- Lifts a comparator's table unit along its column.
- Datum: x outward from the guide blocks' faces, y from the middle to the left as one faces the column, z up from the focus rails' seats.
- Four size 15 blocks: y ±64, z 21 and 101; M4, 26 × 26.
- Lift nut: axis x −30; body Ø24, flange Ø44 with its top at z 19. Stop pins (y 23) and limit switches (y −22) act beside it.
- Focus rails: 120 long, centred at x 135, outer sides y ±82. Stop pin Ø16 at x 135, y 30.
- Focus screw: y 108, z −7; two 608 bearings at x 250.
- Scale reader's arm: y 94; two M4 at x 38 and 54, z −7.
- Fixed cover sheet passing through: x 12 to 14, 146 wide.
- Two fixed spacers Ø8 behind the sheet's foot: y ±22, x −2 to 12, z −19 at the lower stop.
- Column's fixed side strips: inner faces y ±95, x −22 to 14.
- Lens tube: Ø76, to x 14; axis z 81 at the upper stop.
- Load: 72 kg including this part, centred up to x 154.
- Lower stop: seats 59 over the bench; fingers need 25.
- 200 a year.

Sag at the table matters more than strength, so the knee is of ductile iron, about half as stiff again as grey iron. It is sand cast with cores, then milled.

- **Deck:** 33 mm deep, which leaves 59 − 33 = 26 mm for fingers. It is solid out to x 163. Beyond that, where little bending is left, two pockets from below leave a floor 10 to 12 mm thick and a rib in the middle.
- **Cheeks:** the cover sheet needs a slot 152 mm wide through the deck. The load therefore passes it in two cheeks about 16 mm thick and 113 mm high. Bending stress there is only 706 × 142 / (2 × 16 × 113²/6) = 1.5 N/mm².
- **Fork:** 20 mm thick, with a 24.4 mm slot round the nut's body. It rests on the flange, and its top passes 4 mm under the lens tube at the upper stop.
- **Rims:** 10 mm high; they stand along the focus rails' outer sides.

CAD program (CadQuery, mm):

```python
"""Knee. Here x runs toward the column: the guide blocks' faces are at x -70, and the focus rails' seats at z 123."""

from math import radians, sqrt, tan
import cadquery as cq

SIDES = (-1, 1)
PITCH = {3: 0.5, 4: 0.7, 6: 1}
CLEAR = {4: 4.5, 6: 6.6}
COUNTERBORE = {4: 8}
B608 = (8, 22, 7)
PRESS = {16: 0.02}  # a hole is finished so much under its dowel
NIPPLE_THREAD, GREASE_DUCT, NIPPLE_WELL, DRILL_POINT = (6, 6.5), (3, 16), 12, 118  # diameters and depths
STOCK, DRAFT, POCKET_DRAFT, CAST_RADIUS, MILL_RADIUS = 3, 1, 2, 3, 6.5
COLUMN_X = -84
BED_X = -42
RAIL_Y = 64
BLOCK_Z, BLOCK_H = (144, 224), 28  # square block 15
KNEE_BACK = BED_X - BLOCK_H
KNEE_FRONT, KNEE_Y, KNEE_Z, LUG_Z = -320, (82, 94), (90, 123), (142, 162)
KNEE_TOP, KNEE_RIM, RIM_END, SEAT_CORNER, DECK_END, FORK_HALF, FORK_SLOT = 246, 133, -113, 10.5, -135, 28, 24.4
COVER_SLOT, NUT_DUCT = (-93, KNEE_BACK - 9), 8  # the column cover's way through the deck; the lift nut's grease hole over its flange
CHEEK_Y, CHEEK_TOP, ROOT_X, ROOT_Y, RIBS_END = 76, 203, -110, 58, -233  # each cheek's inner face and top, and the buttress before it
LIFT_X = -40
FOCUS_PIN = 16
FORK_TIP, FORK_STEP = -17.5, (-27, 154)  # x and z of the step that meets the upper stop
FOCUS_Y = 108
FOCUS_Z = 116
STAGE_X = -205
SLIDE_Z = (134, 148)
FOCUS_WAY = dict(length=120, width=11, pitch=40)
SLIDE_PAD = KNEE_Y[0] - 2 * FOCUS_WAY["width"]  # the inner rails lie against it
BEARING_SPAN = 20
KEEPER_T = 3
BEARING_PROUD = 0.4  # a pair of 608 stands so far out of its seat: the keeper, screwed down with 0.3 N m, bears on the outer rings alone
PAIR_SPAN = BEARING_SPAN + BEARING_PROUD


def both(half, middle=0):
    return (middle - half, middle + half)


SPACER_ROOM = (COVER_SLOT[1] - 1, KNEE_BACK), both(34), (KNEE_Z[0] - 10, 114)  # the knee comes down over the spacers at the cover's foot


def block(xs, ys, zs):
    return (
        cq.Workplane("XY")
        .box(xs[1] - xs[0], ys[1] - ys[0], zs[1] - zs[0])
        .translate((sum(xs) / 2, sum(ys) / 2, sum(zs) / 2))
    )


def outline(points):
    """A sketch through corners (u, v), or (u, v, radius) where they are rounded."""
    sketch = cq.Sketch().polygon([p[:2] for p in points + points[:1]])
    for u, v, radius in (p for p in points if len(p) == 3):
        sketch = sketch.vertices(cq.selectors.NearestToPointSelector((u, v, 0))).fillet(radius).reset()
    return sketch


def rectangle(us, vs, radius):
    return [(u, v, radius) for u, v in ((us[0], vs[0]), (us[1], vs[0]), (us[1], vs[1]), (us[0], vs[1]))]


def drafted(points, span, angle):
    """A cast body or pocket: it narrows along span, and its far edges are rounded."""
    rise = span[1] - span[0]
    return (
        cq.Workplane(cq.Plane((0, 0, span[0]), (1, 0, 0), (0, 0, rise)))
        .placeSketch(outline(points))
        .extrude(abs(rise), taper=angle)
        .faces(">Z" if rise > 0 else "<Z")
        .edges()
        .fillet(CAST_RADIUS)
    )


def tap(places, thread, depth):
    """A thread to depth under each place, drilled three pitches further."""
    drill = places.circle((thread - PITCH[thread]) / 2).extrude(-depth - 3 * PITCH[thread])
    return places.circle(thread / 2).extrude(-depth).union(drill)


def knee_casting():
    """Parted at its underside: a deck, ribbed in front and solid behind, whose two buttresses and cheeks rise into the back plate."""
    low, top = KNEE_Z
    side, back, boss, pad = KNEE_Y[1] - 0.5, KNEE_BACK + 2 * STOCK, KNEE_FRONT - STOCK - 0.5, KNEE_Y[1] + STOCK
    rim, root, tip = KNEE_RIM + STOCK, LUG_Z[1] + STOCK, KNEE_TOP + 5
    plan = [(boss, -side, 8), (back, -side, 7), (back, side, 7), (-94, side, 8), (-101, pad, 8), (-131, pad, 8), (-138, side, 8),
            (KNEE_FRONT + BEARING_SPAN, side, 4), (KNEE_FRONT + BEARING_SPAN, FOCUS_Y + 20, 7), (boss, FOCUS_Y + 20, 7)]
    profile = [(boss - 5, rim), (ROOT_X - 1, rim, 3), (ROOT_X, root, 4), (-96, root, 5), (-95, CHEEK_TOP, 5), (-82, CHEEK_TOP, 3),
               (-81, tip), (boss - 5, tip)]
    body = drafted(plan, (low, KNEE_TOP), DRAFT)
    body = body.cut(cq.Workplane("XZ").placeSketch(outline(profile)).extrude(FOCUS_Y + 25, both=True))
    # cored: the column cover hangs here
    body = body.cut(
        cq.Workplane("XY", origin=(0, 0, low))
        .placeSketch(outline(rectangle(COVER_SLOT, both(CHEEK_Y), 4)))
        .extrude(root - low)
    )
    body = body.cut(
        cq.Workplane("XY", origin=(0, 0, root))
        .placeSketch(outline(rectangle((DECK_END, COVER_SLOT[1]), both(CHEEK_Y), 4)))
        .extrude(tip - root, taper=-DRAFT)
    )
    body = body.cut(drafted(rectangle((DECK_END - 3, COVER_SLOT[1] - 3), both(ROOT_Y), 6.5), (root, top - 2), DRAFT))
    # round the lens tube
    body = body.cut(
        cq.Workplane("YZ", origin=(COLUMN_X, 0, 0))
        .placeSketch(outline([(-45, tip), (-43, root, 12), (43, root, 12), (45, tip)]))
        .extrude(back - COLUMN_X)
    )
    body = body.cut(drafted(rectangle((STAGE_X - 68, DECK_END + 15), both(SLIDE_PAD + 4), 8), (top + STOCK, top - 2), POCKET_DRAFT))
    pocket = drafted(rectangle((KNEE_FRONT + 7, RIBS_END), (4, KNEE_Y[0]), 8), (low, top - 12), POCKET_DRAFT)
    return body.cut(pocket).cut(pocket.mirror("XZ"))


def knee_rooms():
    """What is milled from the knee."""
    return [((KNEE_FRONT - 10, RIM_END), both(FOCUS_Y + 25), (KNEE_RIM, KNEE_TOP)),  # rims
            ((COLUMN_X, 0), both(FORK_HALF + STOCK), (LUG_Z[1], KNEE_TOP)),  # fork
            ((KNEE_BACK, 0), both(KNEE_Y[1]), (0, KNEE_TOP)),  # square block 15 table
            ((KNEE_FRONT - 10, KNEE_FRONT), (-KNEE_Y[1], FOCUS_Y + 25), (0, KNEE_TOP)),  # front
            ((-140, -92), (KNEE_Y[1], KNEE_Y[1] + STOCK + 1), (KNEE_Z[0], 210))]  # the reader arm's pad


part = knee_casting()
for room in knee_rooms():
    part = part.cut(block(*room))

# way seats and their shoulders
part = part.cut(
    cq.Workplane("XY", origin=(0, 0, KNEE_Z[1]))
    .placeSketch(outline(rectangle((KNEE_FRONT - 20, RIM_END), both(KNEE_Y[0]), SEAT_CORNER)))
    .extrude(KNEE_RIM - KNEE_Z[1])
)

# the fork that rests on the lift nut, and its step
fork = block((KNEE_BACK, FORK_TIP), both(FORK_HALF), LUG_Z)
fork = fork.cut(block((FORK_STEP[0], 0), (FORK_SLOT / 2, FORK_HALF), (FORK_STEP[1], LUG_Z[1])))
part = part.union(fork)
part = part.cut(
    cq.Workplane("XY", origin=(LIFT_X + 20, 0, LUG_Z[0]))
    .slot2D(FORK_SLOT + 40, FORK_SLOT)
    .extrude(LUG_Z[1] - LUG_Z[0])
)
part = part.cut(
    cq.Workplane("XY", origin=(LIFT_X, 0, LUG_Z[1]))
    .pushPoints([(0, -17), (0, 17)])
    .circle(CLEAR[4] / 2)
    .extrude(-20)
)

# The thread for a nipple in its well, and the duct behind it.
point = 1 / tan(radians(DRILL_POINT / 2))
thread, thread_depth = NIPPLE_THREAD
drill, drill_depth = thread - PITCH[thread], thread_depth + 3 * PITCH[thread]
duct, duct_depth = GREASE_DUCT
lean = 12 / sqrt(2)
nipple = cq.Plane((LIFT_X - FORK_SLOT / 2 - lean, 0, LUG_Z[0] + NUT_DUCT + lean), (0, 1, 0), (1, 0, 1))
part = part.cut(
    cq.Workplane(nipple)
    .polyline([
        (0, NIPPLE_WELL),
        (NIPPLE_WELL / 2, NIPPLE_WELL),
        (NIPPLE_WELL / 2, 0),
        (thread / 2, -(NIPPLE_WELL - thread) / 2 * point),
        (thread / 2, -thread_depth),
        (drill / 2, -thread_depth),
        (drill / 2, -drill_depth),
        (duct / 2, -drill_depth),
        (duct / 2, -duct_depth),
        (0, -duct_depth - duct / 2 * point),
    ])
    .close()
    .revolve(360, (0, 0, 0), (0, 1, 0))
)

# A seat for two bearings side by side, and the shaft's way through the shoulder behind them.
mouth = cq.Workplane("ZY", origin=(KNEE_FRONT - BEARING_PROUD, FOCUS_Y, FOCUS_Z))
part = part.cut(mouth.circle(B608[1] / 2).extrude(-2 * B608[2]))
part = part.cut(mouth.circle((B608[1] - 4) / 2).extrude(-PAIR_SPAN))
keeper_screws = cq.Workplane("ZY", origin=(KNEE_FRONT - BEARING_PROUD - KEEPER_T, FOCUS_Y, FOCUS_Z)).rarray(23, 23, 2, 2)
part = part.cut(tap(keeper_screws, 3, 9.5))

knee_screws = cq.Workplane("YZ", origin=(KNEE_BACK - 4.7, 0, 0)).pushPoints(
    [(y, z) for s in SIDES for y in both(13, s * RAIL_Y) for middle in BLOCK_Z for z in both(13, middle)]
)
part = part.cut(knee_screws.circle(CLEAR[4] / 2).extrude(5))
part = part.cut(knee_screws.circle(COUNTERBORE[4] / 2).extrude(DECK_END - KNEE_BACK))

part = part.cut(
    cq.Workplane("YZ", origin=(SPACER_ROOM[0][0], 0, 0))
    .placeSketch(outline(rectangle(*SPACER_ROOM[1:], MILL_RADIUS)))
    .extrude(SPACER_ROOM[0][1] - SPACER_ROOM[0][0])
)

# The row of screws in each outer rail of the crossed-roller ways, and those that preload one of them
count = FOCUS_WAY["length"] // FOCUS_WAY["pitch"]
way_z = (KNEE_Z[1] + SLIDE_Z[0]) / 2
rail_screws = cq.Workplane("XY", origin=(STAGE_X, 0, way_z + 0.8)).rarray(
    FOCUS_WAY["pitch"], 2 * (KNEE_Y[0] - 0.4 * FOCUS_WAY["width"]), count, 2
)
part = part.cut(tap(rail_screws, 4, 22))
part = part.cut(
    cq.Workplane("ZX", origin=(STAGE_X, KNEE_Y[0] + 12, way_z))
    .rarray(1, FOCUS_WAY["pitch"], 1, 3)
    .circle(4 / 2)
    .extrude(-12)
)

reader_arm_screws = cq.Workplane("ZX", origin=(0, KNEE_Y[1] + 2, 0)).pushPoints([(116, -124), (116, -108)])
part = part.cut(tap(reader_arm_screws, 4, 14))

# Reamed to depth for the focus stop, and drilled further.
focus_stop = cq.Workplane("XY", origin=(STAGE_X, 30, KNEE_Z[1]))
part = part.cut(focus_stop.circle((FOCUS_PIN - PRESS[FOCUS_PIN]) / 2).extrude(-12.5))
part = part.cut(focus_stop.circle((FOCUS_PIN - 0.25) / 2).extrude(-12.5 - 1.5))

# the knee is screwed down by them for milling; they drain its deck
part = part.cut(
    cq.Workplane("XY", origin=(STAGE_X, 0, KNEE_Z[1]))
    .rarray(90, 80, 2, 2)
    .circle(CLEAR[6] / 2)
    .extrude(KNEE_Z[0] - KNEE_Z[1])
)

result = part
```
